This lever beats two wings of a toy bird. Two identical ones sit back to back on one 1.3 mm pin. Datum: pin axis, wings closed; x left, y up, z forward from the plane that holds all four wing spars.

- The pair fits between the frame at z = −3.2 and the pin's head at z = +3.2 mm.
- Spars: 0.8 mm carbon rods, starting 6.5 mm out. One runs left, 16° above level, its axis passing 1.25 mm below the pivot. The other runs right, 17° above level, passing 1.25 mm above it. The second lever's spars lie alongside, 2.5 mm away.
- Wing films begin 13 mm from the middle.
- Links run in front of both levers, rear face at z = 1.6 mm. This one's pulls at x = 10, y = 0, on a pin with a 1.0 mm knurled tip.
- 4.6 N along the link, 35° swing, 18 times a second.
- 400,000 a year.

All four spars must share one plane although the levers cross. The hub therefore lies wholly in front of that plane, from 0.05 to 3.1 mm, and the second lever, turned round, fills the space behind. Only the hubs touch.

The spar sockets are 2.2 mm across, which leaves 0.3 mm to their neighbours when closed. They end at 12.5 mm and give each rod 6 mm of glued length. Each hole is made of three half-round windows, open in turn to front and rear, so the mould needs no slides. Their straight sides reach 1.6 mm from the rod's axis. For the sockets alone 1.2 mm would do, but the left hole's middle window also cuts into the eye, whose face is at z = 1.5 mm. There a window that narrows from 1.2 mm would leave a lip that overhangs by 0.425 − √(0.425² − 0.3²) = 0.12 mm, an undercut.

Each spar takes half of 4.6 N × 10 mm, or 23 N mm. The neck beside the hub is 2.3 mm wide and 2.45 mm deep, so it bends at about 11 MPa. That suits moulded PA6, and 1.2 mm fillets ease the corners. Further out the neck falls to z = 1.5 mm to let the link pass. The eye is bored from both faces, so it serves either lever.

CAD program (CadQuery, mm):

```python
"""Rocker. Half-lapped at the hub, so that two of them, back to back, hold all four spars in one plane; only their hubs meet."""

import math
import cadquery as cq

LEAD_IN = 0.2  # at the mouths of the small bores
DIHEDRAL, GAPE = 16.5, 0.5  # with the wings closed, upper and lower spars stand GAPE above and below the dihedral
SPAR_D = 0.8
SPAR_ROOT = 6.5
SPAR_OFFSET = 1.25  # upper and lower spars lie this far each side of a line through the pivot
GLUE_PLAY = 0.05
MODULE = 0.3
CRANK_TEETH = 40
CRANK_OPENING = 0.1  # on the cranks' centre distance: the links' push bends the carriers toward each other
CRANK_AT = cq.Vector((MODULE * CRANK_TEETH + CRANK_OPENING) / 2, -15.3)
THROW = 3
LINK_L = 12.8
ARM_L = 10
JOURNAL_D = 1.3
RUN_PLAY, PRESS_BORE = 0.05, 0.97  # greased bores; the knurls, 1.08 across, pass them untouched
END_PLAY = 0.1
HUB_R, EYE_R = 1.6, 1.4
ROCKER_LAP, ROCKER_FACE, ROCKER_HUB = 0.15, 1.5, 3.1  # Z of a rocker's back, its face and its hub's end
SOCKET_D, SOCKET_FROM, SOCKET_TO = 2.2, 3.6, 12.5
NECK_Z, NECK_R, NECK_FILLET = 2.6, (4, 7.5), 1.2  # the necks beside the hub carry the spars' bending and the link's twist, and fall to the face between these radii


def sin(degrees):
    return math.sin(math.radians(degrees))


def cos(degrees):
    return math.cos(math.radians(degrees))


def bearing(vector):
    return math.degrees(math.atan2(vector.y, vector.x))


ARM_ANGLE = bearing(CRANK_AT) + math.degrees(math.acos((CRANK_AT.Length**2 + ARM_L**2 - (LINK_L + THROW) ** 2) / (2 * CRANK_AT.Length * ARM_L)))
ARM_AT = cq.Vector(ARM_L * cos(ARM_ANGLE), ARM_L * sin(ARM_ANGLE))


def bar(sketch, a, b, width):
    """A round-ended bar between two points, added to a sketch."""
    return sketch.push([(a + b) * 0.5]).slot((b - a).Length, width, bearing(b - a)).reset()


def socket_planes():
    """A rocker's lower left and upper right spar sockets: z runs out along the spar."""
    planes = []
    for angle in (DIHEDRAL - GAPE, 180 - DIHEDRAL - GAPE):
        way = cq.Vector(cos(angle), sin(angle))
        origin = cq.Vector(sin(angle), -cos(angle)) * SPAR_OFFSET
        planes.append(cq.Plane(origin=origin, xDir=(0, 0, 1), normal=way))
    return planes


def socket_windows():
    """Each spar's hole is three half-round windows, open in turn to the rear (-1) and the front (1), so that the mould needs no slides."""
    length, d, windows = (SOCKET_TO - SPAR_ROOT) / 3, SPAR_D + GLUE_PLAY, []
    reach = ROCKER_FACE + 0.1  # straight past the eye's face, to leave no undercut
    for socket in socket_planes():
        for k, side in enumerate((-1, 1, -1)):
            start = cq.Workplane(socket).workplane(offset=SPAR_ROOT + k * length).center(side * reach / 2, 0)
            straight = length if k < 2 else length - LEAD_IN
            windows.append(start.slot2D(reach + d, d).extrude(straight))
        mouth = cq.Workplane(socket).workplane(offset=SOCKET_TO - LEAD_IN).center(-reach / 2, 0)
        windows.append(
            mouth.slot2D(reach + d, d)
            .workplane(offset=LEAD_IN)
            .slot2D(reach + d + 2 * LEAD_IN, d + 2 * LEAD_IN)
            .loft(ruled=True)
        )
    return windows


lower, upper = socket_planes()

lap = cq.Sketch()
for socket, reach in ((lower, SOCKET_FROM), (upper, SPAR_ROOT)):
    lap = bar(lap, socket.origin, socket.origin + socket.zDir * (reach + 0.8), SOCKET_D + 0.1)
lap = bar(lap, lower.origin, ARM_AT, 1.6).clean()
lap = lap.vertices(cq.selectors.NearestToPointSelector((HUB_R, 0, 0))).fillet(NECK_FILLET).reset()

back = cq.Workplane("XY", origin=(0, 0, ROCKER_LAP))
rocker = (
    back.placeSketch(lap)
    .extrude(NECK_Z - ROCKER_LAP)
    .union(cq.Workplane("XY", origin=(0, 0, ROCKER_LAP)).circle(HUB_R).extrude(NECK_Z - ROCKER_LAP))
    .edges("|Z")
    .edges(cq.selectors.NearestToPointSelector((-HUB_R, 0, 0)))
    .fillet(NECK_FILLET)
)

# the necks fall to the face, and leave room for the link
rocker = rocker.cut(
    cq.Workplane("XZ")
    .polyline([(NECK_R[0], NECK_Z), (NECK_R[1], ROCKER_FACE), (SOCKET_TO, ROCKER_FACE), (SOCKET_TO, NECK_Z)])
    .close()
    .revolve(360, (0, 0, 0), (0, 1, 0))
)

rocker = rocker.union(
    cq.Workplane("XY", origin=(0, 0, END_PLAY / 2)).circle(HUB_R).extrude(ROCKER_HUB - END_PLAY / 2)
).union(
    cq.Workplane("XY", origin=(ARM_AT.x, ARM_AT.y, -ROCKER_FACE)).circle(EYE_R).extrude(2 * ROCKER_FACE)
)
for socket in (lower, upper):
    rocker = rocker.union(
        cq.Workplane(socket).workplane(offset=SOCKET_FROM).circle(SOCKET_D / 2).extrude(SOCKET_TO - SOCKET_FROM)
    )
for window in socket_windows():
    rocker = rocker.cut(window)

rocker = (
    rocker.copyWorkplane(cq.Workplane("XY", origin=(0, 0, ROCKER_HUB)))
    .cskHole(JOURNAL_D + RUN_PLAY, JOURNAL_D + RUN_PLAY + LEAD_IN, 90)
    .copyWorkplane(cq.Workplane("XY", origin=(ARM_AT.x, ARM_AT.y, ROCKER_FACE)))
    .cskHole(PRESS_BORE, PRESS_BORE + LEAD_IN, 90, depth=ROCKER_FACE)
    .copyWorkplane(cq.Workplane("YX", origin=(ARM_AT.x, ARM_AT.y, -ROCKER_FACE)))
    .cskHole(PRESS_BORE, PRESS_BORE + LEAD_IN, 90, depth=ROCKER_FACE)
)

result = rocker
```
